A vacuum door must settle flat on its seal, so it hangs on a link with two vertical axes: one fixed to the machine, the other on the door.

- Door axis: 75 to the left of the machine's axis when shut. The link swings 90 degrees with the door.
- The machine's lugs stand 280.5 apart, and so do the door's hinge blocks. About 0.5 of end float is wanted.
- Each axis has a pin at top and bottom, in a pressed-in bronze bush: outside 16, 20 long, with a flange 20 x 2 on the link's end.
- The door's face lies 16 behind both axes. The door may tilt about 1 degree on its own axis. This play is set and limited at the link.
- The door weighs 105 kg, with its centre 350 from the machine's axis.
- Indoors, opened by hand for each batch.

Yearly need: 12.

Two bush flanges of 2 and the 0.5 float leave 276 for the link's height. That height also keeps the bush loads low: 1030 x 350 / 258 = 1.4 kN sideways at most on each.

I mill it from one block of S235. It is 24 thick, which leaves 4 of steel beside each 16 mm bore and 4 of air to the door's face. The pull on those two walls is only 1400 / (2 x 4 x 20) = 9 MPa.

The bores are blind, 24 deep for bushes 20 long, so each flange seats before the bush reaches the bottom. A through bore would be 276 deep for no gain.

Four M8 threads cross the link for set screws that bear on the door, 20 to each side of its axis. With one pair backed off 0.35, the door can tilt 0.35 / 20, or 1 degree. The link runs on 30 past the door axis to hold the outer pair. Its other end is rounded.

The part in build123d (millimetres):

```python
"""Hinge link."""

from build123d import *

ORIGIN, DOWN = Location(), Rot(180, 0, 0)
FRONT = Rot(90, 0, 0)
BOTH = (-1, 1)


def corners_of(at, wide, high):
    return [at * Pos(i * wide / 2, j * high / 2, 0) for j in BOTH for i in BOTH]


def within(at, places):
    """The places as the piece that stands at `at` sees them."""
    return [at.inverse() * place for place in places]


def middle(span):
    return (span[0] + span[1]) / 2


def length(span):
    return span[1] - span[0]


AXIS_Z = 1290
HINGE_X, HINGE_Y, LINK_SPAN, LINK_TAIL, LINK_T, LINK_H, LINK_R = 992, -23, 75, 30, 24, 276, 10
BUSH_D = 16
BUSH_L = 20
BLOCK_D = 32
HINGE, DOOR_PIVOT = Pos(HINGE_X, HINGE_Y, AXIS_Z), Pos(HINGE_X - LINK_SPAN, HINGE_Y, AXIS_Z)
LINK_ENDS = [side * Pos(0, 0, LINK_H / 2) for side in (DOWN, ORIGIN)]
HINGE_BUSHES = [at * end for at in (HINGE, DOOR_PIVOT) for end in LINK_ENDS]
TILT_SCREW_L, TILT_SCREW_PITCH, TILT_PLAY = 30, (40, 164), 0.35
TILT_SCREWS = [at * Pos(0, 0, TILT_PLAY * (k % 2)) for k, at in enumerate(corners_of(DOOR_PIVOT * FRONT * Pos(0, 0, TILT_SCREW_L - BLOCK_D / 2), *TILT_SCREW_PITCH))]
CUT = Mode.SUBTRACT
HANGING = (Align.CENTER, Align.CENTER, Align.MAX)


def about(size):
    return (-size / 2, size / 2)


def block(xs, ys, zs, at=ORIGIN, mode=Mode.ADD):
    with Locations(at * Pos(middle(xs), middle(ys), middle(zs))):
        Box(abs(length(xs)), abs(length(ys)), abs(length(zs)), mode=mode)


def drill(places, d, depth):
    """Holes from each place down its own z axis."""
    with Locations(*places):
        Cylinder(d / 2, depth, align=HANGING, mode=CUT)


with BuildPart() as link:
    block((-LINK_SPAN - LINK_TAIL, LINK_T / 2), about(LINK_T), about(LINK_H))
    fillet(link.edges().filter_by(Axis.Z).group_by(Axis.X)[-1], LINK_R)
    drill(within(HINGE, HINGE_BUSHES), BUSH_D, BUSH_L + 4)
    drill(within(HINGE, TILT_SCREWS), 8, TILT_SCREW_L)

result = link.part
```
